Wheels on this machine come off for service from the outside, and one central piece should both hold the wheel on and close its middle.

Along the axle, with zero at the base's outer wall: the axle has an M8 male thread from 68 to 80 mm, and its shoulder is at 65. The nylon wheel has a 12.1 mm bore that opens at 66 into a recess 23 mm across, up to 81. There a dished well begins, 66 mm across at its floor and 76 mm at the wheel's face, at 86. The piece may stand up to 10 mm proud of that face.

Drive torque of 7 N m goes through a flat on the axle, not through this piece, but it reverses often. A doorway limits the machine's width. Make 60 a year.

It is a nut with a wide face. A 22 mm boss goes into the recess and presses on its floor at 66 mm, on a ring from 12.1 to 19 mm across inside the boss's chamfer. The 62 mm flange starts at 82, 1 mm clear of the well's floor, so the clamping always happens at the boss.

The thread is tapped 17 mm deep in a 20 mm drilling, and the axle fills 12 mm of it. That is one and a half diameters, enough for M8 in 6061-T6. Aluminium turns quickly and needs no paint. Since the torque reverses, the thread gets threadlocker.

A hexagon would stick out further, so two 4 mm holes, 40 mm apart and 5 mm deep, take a pin spanner. They leave 4 mm of flange behind them. The face stands 5 mm proud of the wheel.

The model, in OpenSCAD:

```openscad
// Hub cap. The wheel's centre nut, M8; it goes on with threadlocker.

$fn = 96;
eps = 0.01;

CAP_D = 62;
CAP_Z = [66, 82, 91];
CAP_BOSS_D = 22;
SPANNER_HOLE = [4, 5];         // diameter and depth, for a pin spanner
SPANNER_HOLES = [-20, 20];
AXLE_THREAD = 8;
CAP_LEAD = 1.5;
CAP_THREAD_L = 17;
CAP_DRILL_L = 20;

// A shaft's profile, with a lead-in where it steps up.
module cap_profile() {
    boss_r = CAP_BOSS_D / 2;
    cap_r = CAP_D / 2;
    polygon([
        [0, CAP_Z[0]],
        [boss_r - CAP_LEAD, CAP_Z[0]],
        [boss_r, CAP_Z[0] + CAP_LEAD],
        [boss_r, CAP_Z[1]],
        [cap_r - CAP_LEAD, CAP_Z[1]],
        [cap_r, CAP_Z[1] + CAP_LEAD],
        [cap_r, CAP_Z[2] - CAP_LEAD],
        [cap_r - CAP_LEAD, CAP_Z[2]],
        [0, CAP_Z[2]]
    ]);
}

module cap() {
    difference() {
        rotate_extrude() cap_profile();

        translate([0, 0, CAP_Z[0] - eps])
            cylinder(d = AXLE_THREAD, h = CAP_THREAD_L + eps);
        translate([0, 0, CAP_Z[0] - eps])
            cylinder(d = 6.8, h = CAP_DRILL_L + eps);

        for (x = SPANNER_HOLES)
            translate([x, 0, CAP_Z[2] - SPANNER_HOLE[1]])
                cylinder(d = SPANNER_HOLE[0], h = SPANNER_HOLE[1] + eps);
    }
}

cap();
```
